- A leaning arm at the tail of a building-kit vehicle, and a general beam for a child's own models.
- Seven holes in line at 10 mm pitch take tube pins of 7.88 mm over two springy ribs, from either face. Pins enter 4.9 mm, so two can meet in one hole.
- Along the holes' axes it fills one 10 mm pitch between its neighbours.
- Hole 1 is the foot, pinned on both faces. Hole 6 carries a turning fin and hole 7 a brace.
- The arm rises at 59 degrees to the vehicle's lengthwise axis. A flat beam face, square to that axis, stands 5 mm in front of hole 1's axis.
- Load: up to 36 N across hole 1, from a hand pressing on one corner of the vehicle's body.
- Indoors, plugged and unplugged by hand; 60,000 a year.

The neighbour 5 mm from the foot's axis settles the ends. On an arm leaning at 59 degrees, a square end's corner would reach 6.8 mm and collide. A round end of 4.95 mm radius clears it at any angle.

The beam is 69.9 mm long and 10 mm thick, moulded in ABS. Its two mould halves meet in the middle plane, and the outside tapers by 1 degree each way.

Each hole is 7.7 mm over the middle 5.6 mm and widens towards an 8.1 mm mouth. A pin from either face therefore starts easily and grips in the straight part.

Beside a hole the wall is 1.1 mm at the middle plane. The 36 N crosses hole 1 from the pin in one face to the pin in the other, and each bears on its own half of the depth. Over two such walls, 5 mm deep, that is only 3.3 MPa. Solid plastic between the holes would sink and cool slowly, so triangular pockets are cored from both faces, leaving a 1.4 mm web.

CAD program (CadQuery, mm):

```python
"""Seven-hole wide beam. The origin is in the middle of hole 4; hole 1, the foot, is at x = -30, and z runs along the holes' axes."""

from math import radians, tan
import cadquery as cq

PITCH = 10.0
BEAM = 9.9  # across a beam; along its holes it is one pitch thick
BEAM_DRAFT = 1.0
DRAFT = 0.75
BORE, MOUTH, MOUTH_DEPTH = 7.7, 8.1, 0.4  # the grid hole and its lead-in step
GRIP = 2.8  # each core pin leaves a band this long without draft, where the hole grips
POCKET, POCKET_WEB = [(-1.9, 3.9), (0, 1.1), (1.9, 3.9)], 1.4  # coring between two holes


def lean(height, angle):
    return height * tan(radians(angle))


def turned(points):
    """A body of revolution about z, from (radius, z) points."""
    return cq.Workplane("XZ").polyline(points).close().revolve(360, (0, 0, 0), (0, 1, 0))


def mouth(band):
    """The stepped and drafted lead-in of a grid hole, from its face at z = 0 down to its gripping band."""
    step = MOUTH_DEPTH + (MOUTH - BORE) / 2
    taper = [(BORE / 2 + lean(band - step, 2), -step)] if band > step else []
    return [(MOUTH / 2, 0), (MOUTH / 2 - lean(MOUTH_DEPTH, 3), -MOUTH_DEPTH), *taper, (BORE / 2, -max(band, step))]


def grid_hole(thick):
    upper = [(r, z + thick / 2) for r, z in mouth(thick / 2 - GRIP)]
    return turned([(0, thick / 2), *upper, *[(r, -z) for r, z in upper[::-1]], (0, -thick / 2)])


def pockets(thick):
    """The four cored triangles between two holes of a beam."""
    triangle = cq.Sketch().polygon([*POCKET, POCKET[0]]).vertices().fillet(0.5)
    return (
        cq.Workplane("XY", origin=(0, 0, -thick / 2))
        .placeSketch(triangle)
        .extrude((thick - POCKET_WEB) / 2, taper=DRAFT)
        .mirror("XZ", union=True)
        .mirror("XY", union=True)
    )


holes = 7
thick = PITCH

length = (holes - 1) * PITCH + BEAM
hole = grid_hole(thick).val()
cores = pockets(thick).val()

result = (
    cq.Workplane("XY")
    .slot2D(length, BEAM)
    .extrude(thick / 2, taper=BEAM_DRAFT)
    .mirror("XY", union=True)
    .cut(cq.Workplane("XY").rarray(PITCH, 1, holes, 1).eachpoint(lambda loc: hole.moved(loc)))
    .cut(cq.Workplane("XY").rarray(PITCH, 1, holes - 1, 1).eachpoint(lambda loc: cores.moved(loc)))
)
```
